- Links a sweeper's rear axle to the chassis. There is one on each side, and both swing together.
- Datum: pivot axis, across the machine.
- At the pivot, a welded-in steel sleeve of 25 mm outside diameter carries the bushes. The hanger plates stand 40 mm apart.
- The axle's centre is 230 mm behind the datum and 60 mm below it. Its mounting pad is level, 110 mm long and 44 mm wide, with its top 30 mm below the datum.
- Two vertical M10 bolts, 40 mm ahead of and behind the axle's centre, clamp the arm to the pad.
- Worst load at the pivot: 3.0 kN vertical with 2.4 kN lengthways, in a hard stop in reverse, and 0.9 kN sideways.
- Travel: 35 mm up and down at the wheel. Grit and salt.
- 300 a year.

Bending peaks at the front clamping bolt, 190 mm from the pivot: 3,000 × 190 = 570 N·m. A 30 × 60 × 3 box tube in S235, standing on edge, has about 4,500 mm³ left there after the bolt holes. That gives roughly 125 MPa. The lengthways force adds about 6, and the sideways one, 900 × 190 = 171 N·m across the 30 mm width, about 38.

The 60 mm height brings the underside exactly onto the pad, 30 mm below the pivot, so the arm is a straight piece of tube without brackets. The 30 mm width leaves 5 mm to each hanger plate.

It is sawn to 315 mm and drilled. One 25 mm cross hole takes the pivot sleeve, with 17.5 mm of wall above and below it. Two 16 mm vertical holes take welded-in tubes, so that the M10 bolts can't crush the 3 mm walls. Coating follows welding.

CAD program (FreeCAD, mm):

```python
"""Trailing arm: x runs rearward from its front end, z up; the pivot axis lies at x = 25, z = 0."""

import FreeCAD as App
import Part
from FreeCAD import Vector

Y, Z = Vector(0, 1, 0), Vector(0, 0, 1)
WHEELBASE = 1510


def rounded_bar(w, h, length, radius):
    """Solid bar from x = 0, w along y and h along z, with its long edges rounded."""
    bar = Part.makeBox(length, w, h, Vector(0, -w / 2, -h / 2))
    long_edges = [e for e in bar.Edges if e.BoundBox.XLength > length / 2]
    return bar.makeFillet(radius, long_edges)


def tube(section, length, down=(), sideways=()):
    """Box tube from x = 0, w along y and h along z, with holes (x, d) down through it and sideways."""
    w, h, wall = section
    part = rounded_bar(w, h, length, 1.5 * wall)
    part = part.cut(rounded_bar(w - 2 * wall, h - 2 * wall, length, wall / 2))
    for x, d in down:
        part = part.cut(Part.makeCylinder(d / 2, 2 * h, Vector(x, 0, -h), Z))
    for x, d in sideways:
        part = part.cut(Part.makeCylinder(d / 2, 2 * w, Vector(x, -w, 0), Y))
    return part


AXLE_ARM = (30, 60, 3)
SLEEVE_D = 25
SWING = (WHEELBASE - 230, 285)
AXLE_BOLTS, CRUSH_D = (-40, 40), 16

reach = WHEELBASE - SWING[0]

result = tube(AXLE_ARM, reach + 85, [(25 + reach + x, CRUSH_D) for x in AXLE_BOLTS], [(25, SLEEVE_D)])
Part.show(result)
```
